- Stiffens the flat rear wall of a vacuum chamber against the atmosphere, 0.1013 MPa, at 250 °C.
- Datum: middle of the rear wall's outside; x sideways, z up, depth outward, in mm.
- The rear wall is 3 mm stainless 304, 463 square. The side walls meet it at x ±228.5 to ±231.5.
- Two ribs lie level, centred at z −85 and 85.
- Heaters on the wall leave z 50 to 112 free, and the same below the middle.
- Insulation is 76 deep. Pins that hold it are welded to each rib at x ±120, and an earth stud to the lower one at x 200; they need a flat face pointing outward.
- Quantity: 1,000 a year.

Each rib carries a strip of wall from the middle to halfway between itself and the chamber's edge, 156.75 mm, so 0.1013 × 156.75 = 15.9 N/mm. As a beam on the side walls it is bent by 15.9 × 460² / 8 = 420,000 N·mm.

A channel 40 × 40 mm in 2.5 mm sheet, its legs welded to the wall, makes a box with it. Counting 130 mm of the wall, its section modulus is about 5,700 mm³ and the stress 74 MPa. The channel alone would see some 225 MPa, above what hot 304 bears, so the stitch welds are part of the beam.

I make it 463 mm long. Its ends then stand over the side walls, which take 15.9 × 460 / 2 = 3.7 kN at each end directly.

The web faces outward as a flat seat for pins and stud, under 36 mm of insulation. Stainless 304 grows with the wall it is welded to. The part is laser-cut, folded, and passivated with the chamber.

CAD program (build123d, mm):

```python
"""Back rib. Its ends stand over the side walls.

Drawn about its own middle: the web's outer face lies on z = 0, and z points inward, to the rear wall's outside at z = 40.
"""

from build123d import *

CHAMBER = 457
WALL = 3
OUTER = CHAMBER / 2 + WALL
RIB = 40
RIB_T = 2.5
Z = Vector(0, 0, 1)


def outline(*corners):
    """A face through corners (x, y) or (x, y, radius)."""
    with BuildSketch() as shape:
        Polygon(*[c[:2] for c in corners], align=None)
        for x, y, radius in (c for c in corners if len(c) > 2):
            fillet(shape.vertices().sort_by_distance((x, y, 0))[0], radius)
    return shape.sketch


def folded(thickness, *points):
    """Section of bent sheet. The points follow one face; the metal lies to their left."""
    points = [Vector(p) for p in points]
    lefts = [Z.cross((b - a).normalized()) for a, b in zip(points, points[1:])]
    near, far = [], []
    for point, before, after in zip(points, [lefts[0], *lefts], [*lefts, lefts[-1]]):
        other = point + (before + after) * (thickness / (1 + before.dot(after)))
        turn = before.cross(after).Z
        radii = ((), ()) if abs(turn) < 1e-6 else ((2 * thickness,), (thickness,))[:: 1 if turn > 0 else -1]
        near.append((point.X, point.Y, *radii[0]))
        far.append((other.X, other.Y, *radii[1]))
    return outline(*near, *far[::-1])


def run(start, end, section):
    """Extrudes a section along a level edge; the section's x points to the left of the edge, its y up."""
    way = Vector(end) - Vector(start)
    extrude(Plane(start, x_dir=Z.cross(way), z_dir=way) * section, amount=way.length, dir=way.normalized())


def channel(length, width, height, thickness):
    """A folded channel along x, its web on z = 0 and its legs up."""
    run((-length / 2, 0), (length / 2, 0), folded(thickness, (-width / 2, height), (-width / 2, 0), (width / 2, 0), (width / 2, height)))


with BuildPart() as part:
    channel(2 * OUTER, RIB, RIB, RIB_T)

result = part.part
```
